Three wires, each 1.55 mm across, leave a splash-proof servo through a notch in its end wall, and this part must seal them and take a pull on the lead. The notch is open at the bottom, where a cover with a soft seal ring closes it; it is 7.6 mm wide there, narrows by 4 degrees a side and is 4.2 mm high, in a wall about 0.8 mm thick. Above that opening the wires pass at 2.2 mm, spaced 2.1 mm, and inside the wall a circuit board's top lies at 0.8 mm, with its edge 1.2 mm from the wall. Between them the cover's lip, 0.1 mm from the wall, rises to 0.7 mm. The wall's inside turns in at 45 degrees 3.6 mm to each side of the notch's middle. Outside, 5 mm is free beyond the wall. It meets rain, mud and grease, and 200,000 go into servos every year.

The seal has to close round each wire and round the notch, so it is one moulded NBR piece, which tolerates the grease.

- Each wire has its own 1.35 mm hole and is squeezed by 0.2 mm on diameter. One shared hole would leave gaps between the wires.
- The neck is 0.25 mm larger than the notch at the sides and top. The wall pinches it, and it in turn grips the wires. The cover's ring presses on its underside.
- Flanges on both sides of the wall, with 0.7 mm rims, stop it being pulled through. The inner one rests on the board.
- Outside, a 3 mm tapered boot eases the bend of the wires. With its 0.9 mm flange it stands 3.9 mm from the wall, inside the free room.

CAD program (CadQuery, mm):

```python
"""Grommet, in the case's coordinates: the origin is in the middle of the servo's underside, the notch's opening lies at z = 3.2, and the wires leave toward -x."""

import math
import cadquery as cq

CASE_L = 40
CASE_W = 20
LOW_SEAM_Z, SEAM_Z = 3.2, 24
DRAFT = 0.55  # degrees
SLOPE = math.tan(math.radians(DRAFT))
WALL = 1
CORNER_CUT = 6  # rooms, lips and seals pass inside the screws as an octagon
OCTAGON_R = 2.4
INSIDE_R = 0.4  # inside corners of the mouldings
DECK_Z = 22.2
DECK_T = 1
DECK_UNDER_Z = DECK_Z - DECK_T
BOARD_Z = 4
LEAD_PAD_X = -4.7
LEAD_PITCH = 2.1  # the ribbon is parted for its last 25 mm, so that the grommet closes round each wire
LEAD_PADS = [(LEAD_PAD_X, k * LEAD_PITCH) for k in (-1, 0, 1)]
WIRE_D = 1.55
OUTLET_Z, OUTLET_W, OUTLET_H, OUTLET_TAPER = 5.4, 7.6, 4.2, 4
GROMMET_SQUEEZE, WIRE_GRIP = 0.25, 0.1  # the notch pinches the neck and the neck the wires, which takes a pull on the lead
FLANGE_T, INNER_FLANGE_T, FLANGE_RIM = 0.9, 1.6, 0.7
BOOT_W, BOOT_H, BOOT_L, BOOT_TAPER = 7.4, 3.6, 3, 2
NECK_X0 = -CASE_L / 2 + (SEAM_Z - OUTLET_Z) * SLOPE
GROMMET_X0, GROMMET_X1 = NECK_X0 - FLANGE_T - BOOT_L, -CASE_L / 2 + WALL + INNER_FLANGE_T


def octagon(inset, z):
    """The case's outline with its corners cut off, drawn in by inset."""
    x, y, cut = CASE_L / 2 - inset, CASE_W / 2 - inset, CORNER_CUT - inset * (2 - math.sqrt(2))
    points = [(x, y - cut), (x - cut, y), (cut - x, y), (-x, y - cut), (-x, cut - y), (cut - x, -y), (x - cut, -y), (x, cut - y)]
    outline = cq.Sketch().polygon(points + points[:1]).vertices().fillet(OCTAGON_R - inset)
    return cq.Workplane("XY", origin=(0, 0, z)).placeSketch(outline)


def outlet_outline(x, grow, z0=LOW_SEAM_Z):
    """The grommet's notch, grown at its sides and top. It widens toward the seam, which leads the neck in."""
    top, lean = LOW_SEAM_Z + OUTLET_H + grow, math.tan(math.radians(OUTLET_TAPER))
    low, high = (OUTLET_W / 2 + grow - (z - LOW_SEAM_Z) * lean for z in (z0, top))
    points = [(-low, z0), (low, z0), (high, top), (-high, top)]
    outline = cq.Sketch().polygon(points + points[:1]).vertices(">Y").fillet(INSIDE_R + grow)
    return cq.Workplane("YZ", origin=(x, 0, 0)).placeSketch(outline)


def lead_passage(x):
    """A hole of its own for each wire."""
    return (
        cq.Workplane("YZ", origin=(x, 0, 0))
        .pushPoints([(y, OUTLET_Z) for _, y in LEAD_PADS])
        .circle(WIRE_D / 2 - WIRE_GRIP)
    )


# inner flange: its back follows the room's corners, and it stands on the board, above the cover's lip
inner_flange = (
    outlet_outline(NECK_X0, FLANGE_RIM, BOARD_Z)
    .extrude(GROMMET_X1 - NECK_X0)
    .intersect(octagon(WALL, LOW_SEAM_Z).extrude(DECK_UNDER_Z - LOW_SEAM_Z, taper=DRAFT))
)

# neck, a little larger than its notch; the seam ring presses on its underside
neck = (
    outlet_outline(NECK_X0, GROMMET_SQUEEZE)
    .extrude(GROMMET_X1 - NECK_X0)
    .cut(octagon(WALL, LOW_SEAM_Z).extrude(BOARD_Z - LOW_SEAM_Z))
)

# outer flange and tapered boot
outer_flange = outlet_outline(NECK_X0 - FLANGE_T, FLANGE_RIM).extrude(FLANGE_T)
boot = (
    cq.Workplane("ZY", origin=(NECK_X0 - FLANGE_T, 0, OUTLET_Z))
    .placeSketch(cq.Sketch().rect(BOOT_H, BOOT_W).vertices().fillet(FLANGE_T))
    .extrude(BOOT_L, taper=BOOT_TAPER)
)

result = (
    inner_flange.union(neck)
    .union(outer_flange)
    .union(boot)
    .cut(lead_passage(GROMMET_X0).extrude(GROMMET_X1 - GROMMET_X0))
)
```
